Inside a drone's survey pod, one piece must hold scanner, inertial unit and camera at fixed angles to each other. It hangs from the neck by four M3 screws, at 45° to the pod's axes on a 51 mm circle round a 26 mm cable way; that circle's centre, on the piece's top face, is the datum. The mounting faces of scanner and inertial unit lie 32 mm ahead of the axis, with M3 threads at x = ±28 mm, the scanner's 88.6 and 128.6 mm down and the unit's 35.6 and 57.6 mm down. The camera's bracket shares the scanner's screws from the front, and its cable needs an 11 mm passage between scanner and unit, at x = 20 mm and 69.1 mm down. The pod's floor has slots 8.2 x 2.7 mm, 39 mm either side and 50 mm ahead, opening 141 mm down. The load is 0.9 kg at 3 g; 200 a year.

Angles between the instruments matter more than strength, so all of them bolt to one flat web, scanner and inertial unit behind and the camera's bracket in front.

The piece is 2.28 mm sheet. Flat, such a web has a second moment of about 75 mm⁴. Two side flanges bent 22 mm forward raise it to about 13,000 mm⁴, well over a hundred times. They stand 76 mm apart inside, so the camera's bracket fits between them.

The top is bent back over the neck's screws. The flanges end 21 mm below it to leave that bend free, which makes the plain sheet from there to the neck's front screws the weak spot. It is worst across those two holes: 27 N at 101 mm is 2.7 N m over 55 mm³, or 50 MPa, under a third of the 160 MPa at which 5052-H32 may yield. A tongue under each flange enters the floor's slot and steadies the lower end.

5052-H32 takes the 3 mm inside bends without cracking. Every hole is laser-cut in the flat, so their pattern needs no jig.

CAD program (build123d, mm):

```python
"""Pod chassis. A channel that holds scanner, inertial unit and the camera's bracket rigid to each other.

Z is up and forward is -Y. The origin is on the neck's axis, 330.6 mm below the datum on the top face.
"""

import math
from collections import defaultdict
from build123d import *

CABLE_WAY = 26
NECK_PCD = 51
POD_TOP = 333
POD_WALL = 2.4
CHASSIS_T, CHASSIS_R, CHASSIS_HALF, CHASSIS_Y, CHASSIS_LOW, CHASSIS_BACK = 2.28, 3, 35, -32, 192, 28
FLANGE_Y, FLANGE_TOP, TONGUE = -56, 310, (-54, -46, 184)   # the chassis is a channel, with a tongue under each flange
SCANNER_Z = 190
COMPUTER = (80, 56, 32)
COMPUTER_Z = 268
UNIT_SCREW = 28
PITCH = {2.5: 0.45, 3: 0.5, 4: 0.7, 5: 0.8}
DOWN = (0, 0, -1)
CUT = Mode.SUBTRACT


def turned(point, angle):
    c, s = math.cos(math.radians(angle)), math.sin(math.radians(angle))
    return (point[0] * c - point[1] * s, point[0] * s + point[1] * c, *point[2:])


def corners(x, y):
    return [(x, y), (-x, y), (-x, -y), (x, -y)]


def bolt_circle(d, count=4, start=45):
    return [turned((d / 2, 0), start + 360 * i / count) for i in range(count)]


def outline(points, plane=Plane.XY):
    """A closed sketch through (u, v) or (u, v, corner radius)."""
    ends = []
    for before, here, after in zip(points[-1:] + points, points, points[1:] + points[:1]):
        corner = Vector(here[:2])
        back, on = (Vector(before[:2]) - corner).normalized(), (Vector(after[:2]) - corner).normalized()
        reach = here[2] / math.tan(math.radians(back.get_angle(on) / 2)) if len(here) > 2 else 0
        ends.append((corner + back * reach, corner + on * reach, -back))
    with BuildSketch(plane) as sketch:
        with BuildLine():
            for (start, end, heading), following in zip(ends, ends[1:] + ends[:1]):
                if (end - start).length:
                    TangentArc(start, end, tangent=heading)
                Line(end, following[0])
        make_face()
    return sketch.sketch


def prism(axis, start, end, points, mode=Mode.ADD):
    """Extrudes an outline along X (points are y, z), Y (x, z) or Z (x, y)."""
    plane = {"X": Plane.YZ.offset(start), "Y": Plane.XZ.offset(-start), "Z": Plane.XY.offset(start)}[axis]
    extrude(outline(points, plane), end - start, dir=[float(axis == a) for a in "XYZ"], mode=mode)


def lathe(points, mode=Mode.ADD):
    """Revolves an outline of (radius, z) about Z."""
    revolve(outline(points, Plane.XZ), Axis.Z, mode=mode)


def drilled(at, along, d, depth, **more):
    return dict(at=tuple(at), along=tuple(along), d=d, depth=depth, **more)


def cut_holes(holes):
    """Cuts a table of holes: like ones together, with core drill, drill point and countersink where they have them."""
    alike = defaultdict(list)
    for h in holes:
        alike[h["d"], h["depth"], h.get("core", 0), h.get("blind"), h.get("sink")].append(Plane(h["at"], z_dir=h["along"]))
    for (d, depth, core, blind, sink), planes in alike.items():
        r, end = ((d - PITCH[d]) / 2, core) if core > depth else (d / 2, depth)
        mouth = [(sink / 2, 0), (d / 2, (sink - d) / 2)] if sink else [(d / 2, 0)]
        step = [(r, depth), (r, core)] if core > depth else []
        with BuildPart(mode=Mode.PRIVATE) as tool:
            lathe([(0, 0), *mouth, (d / 2, depth), *step, (0, end + (0.6 * r if blind else 0))])
        with Locations(*planes):
            add(tool.part, mode=CUT)


SCANNER_SCREWS = [(x, SCANNER_Z + 32 + z) for x, z in corners(UNIT_SCREW, 20)]
COMPUTER_SCREWS = [(x, COMPUTER_Z + COMPUTER[2] / 2 + z) for x, z in corners(UNIT_SCREW, 11)]
UNIT_SCREWS = SCANNER_SCREWS + COMPUTER_SCREWS
CHASSIS_TOP, FLANGE_X, CAMERA_WAY = POD_TOP - POD_WALL, CHASSIS_HALF + CHASSIS_R, (20, 261.5)
CHASSIS_WEB_HOLES = [(x, z, 3.4) for x, z in UNIT_SCREWS] + [(*CAMERA_WAY, 11)]
FLANGE_EDGE = [(FLANGE_Y, FLANGE_TOP), (FLANGE_Y, CHASSIS_LOW), (TONGUE[0], CHASSIS_LOW), (TONGUE[0], TONGUE[2] + 1), (TONGUE[0] + 1, TONGUE[2]),
               (TONGUE[1] - 1, TONGUE[2]), (TONGUE[1], TONGUE[2] + 1), (TONGUE[1], CHASSIS_LOW)]
CHASSIS_TOP_HOLES = [(x, y, 3.4) for x, y in bolt_circle(NECK_PCD)] + [(0, 0, CABLE_WAY)]

t, y = CHASSIS_T, CHASSIS_Y
with BuildPart() as part:
    prism("X", -CHASSIS_HALF, CHASSIS_HALF, [(y, CHASSIS_LOW), (y, CHASSIS_TOP - t, CHASSIS_R), (CHASSIS_BACK, CHASSIS_TOP - t), (CHASSIS_BACK, CHASSIS_TOP),
                                             (y - t, CHASSIS_TOP, CHASSIS_R + t), (y - t, CHASSIS_LOW)])
    root = y - t - CHASSIS_R - 1
    for s in (-1, 1):
        prism("Z", CHASSIS_LOW, FLANGE_TOP, [(s * (CHASSIS_HALF - 1), y), (s * (FLANGE_X + t), y, CHASSIS_R + t), (s * (FLANGE_X + t), root),
                                             (s * FLANGE_X, root), (s * FLANGE_X, y - t, CHASSIS_R), (s * (CHASSIS_HALF - 1), y - t)])
        prism("X", s * FLANGE_X, s * (FLANGE_X + t), [(root, CHASSIS_LOW), (root, FLANGE_TOP), *FLANGE_EDGE])
    cut_holes([drilled((u, y, z), (0, -1, 0), d, t) for u, z, d in CHASSIS_WEB_HOLES] + [drilled((u, v, CHASSIS_TOP), DOWN, d, t) for u, v, d in CHASSIS_TOP_HOLES])

result = part.part
```
